In a small servo this pinion drives the output wheel and carries the wheel that drives it. Heights run along its axis from its free end, next to the case roof.

- It turns on a fixed 2 mm hardened pin, greased, at up to about 190 rpm.
- Its own drive wheel, with a 4.4 mm H7 seat and 2.1 mm wide, sits at z 0.1 to 2.2 mm and must not slip.
- The output wheel has 33 teeth, module 0.5, 20°, shift -0.4, at 11 mm centres and z 2.55 to 6.25 mm. The ratio is 3:1.
- Another gear begins at z 6.35 mm.
- It passes 0.22 N·m at stall, about 80 N at the teeth, in both directions.
- The shop cannot grind a bore this small.
- 60,000 a year.

A ratio of 3:1 against 33 teeth means 11 teeth. Cut plainly, 11 teeth would be undercut at the root; avoiding it takes a shift of at least (17 - 11) / 17 = 0.35. The +0.4 that matches the wheel does so.

At 80 N the flanks see about 1,080 MPa, so the pinion is 16MnCr5, hobbed from turned bar and case hardened. The bore is reamed to 2.03 mm before hardening, as it cannot be ground later. The spare 0.03 mm covers the small movement in the quench and the squeeze of the pressed wheel.

The wheel goes on a spigot of 4.43 mm, which is 0.01 to 0.03 mm tight, up against the ends of the teeth. The spigot is 2.2 mm long, 0.1 mm more than the wheel, so the steel end takes the thrust and the wheel stays clear of the roof. Teeth 4.1 mm wide cover the output wheel's whole face.

The model, in CadQuery:

```python
"""Third pinion."""

import math
import cadquery as cq

SHIFT = 0.4
PRESSURE_ANGLE = 20
BACKLASH = 0.015
WHEEL_BACKLASH = 0.045  # of the wheel pressed on the spigot; it does not shape this part


class Teeth:
    def __init__(self, module, count, shift, angle, width, backlash=BACKLASH):
        self.module = module
        self.count = count
        self.shift = shift
        self.angle = angle
        self.width = width
        self.backlash = backlash


THIRD_WHEEL = Teeth(0.3, 48, -SHIFT, PRESSURE_ANGLE, 2.1, WHEEL_BACKLASH)
THIRD_PINION = Teeth(0.5, 11, SHIFT, PRESSURE_ANGLE, 4.1)
PINION_BORE = 2.03
LARGE_SEAT = 4.4
PRESS = 0.03
THRUST = 0.1  # a spigot stands this proud of its wheel
EDGE_BREAK = 0.1
THIRD_SPIGOT = THIRD_WHEEL.width + THRUST


def tip_d(teeth):
    return teeth.module * (teeth.count + 2 + 2 * teeth.shift)


def tooth_gaps(teeth, z=0):
    """The gaps between involute teeth, 2.25 modules deep, with a tooth on +x."""
    angle = math.radians(teeth.angle)
    pitch_r = teeth.module * teeth.count / 2
    base_r = pitch_r * math.cos(angle)
    root_r = tip_d(teeth) / 2 - 2.25 * teeth.module
    outer_r = tip_d(teeth) / 2 + 0.15 * teeth.module
    thick = teeth.module * (math.pi / 2 + 2 * teeth.shift * math.tan(angle)) - teeth.backlash
    middle = math.pi / teeth.count

    def flank(r, side):
        roll = math.acos(min(base_r / r, 1))
        half = middle - thick / (2 * pitch_r) - (math.tan(angle) - angle) + (math.tan(roll) - roll)
        return r * math.cos(middle + side * half), r * math.sin(middle + side * half)

    foot_r = root_r + 0.22 * teeth.module  # below this the root is rounded
    start = max(base_r, foot_r)
    radii = [start + (outer_r - start) * (k / 4) ** 1.5 for k in range(5)]
    gap = cq.Workplane("XY", origin=(0, 0, z)).moveTo(*flank(foot_r, -1))
    if start > foot_r:
        gap = gap.lineTo(*flank(start, -1))
    gap = (
        gap.spline([flank(r, -1) for r in radii[1:]], includeCurrent=True)
        .threePointArc(flank(outer_r, 0), flank(outer_r, 1))
        .spline([flank(r, 1) for r in radii[-2::-1]], includeCurrent=True)
    )
    if start > foot_r:
        gap = gap.lineTo(*flank(foot_r, 1))
    gap = gap.threePointArc(flank(root_r, 0), flank(foot_r, -1)).close().extrude(teeth.width)
    return cq.Workplane("XY").polarArray(0, 0, 360, teeth.count).eachpoint(lambda loc: gap.val().moved(loc))


def gear_blank(outline):
    """A turned blank: outline is its half section as (radius, z) corners."""
    return cq.Workplane("XZ").polyline(outline).close().revolve(360, (0, 0, 0), (0, 1, 0))


def rim(teeth, z=0):
    """The corners of a blank's toothed rim from z upward, with both edges broken."""
    r, top = tip_d(teeth) / 2, z + teeth.width
    return [(r - EDGE_BREAK, z), (r, z + EDGE_BREAK), (r, top - EDGE_BREAK), (r - EDGE_BREAK, top)]


teeth = THIRD_PINION
seat = LARGE_SEAT
length = THIRD_SPIGOT

r, bore = (seat + PRESS) / 2, PINION_BORE / 2
pinion = gear_blank(
    [(bore, 0), (r - EDGE_BREAK, 0), (r, EDGE_BREAK), (r, length), *rim(teeth, length), (bore, length + teeth.width)]
).cut(tooth_gaps(teeth, length))

result = pinion
```
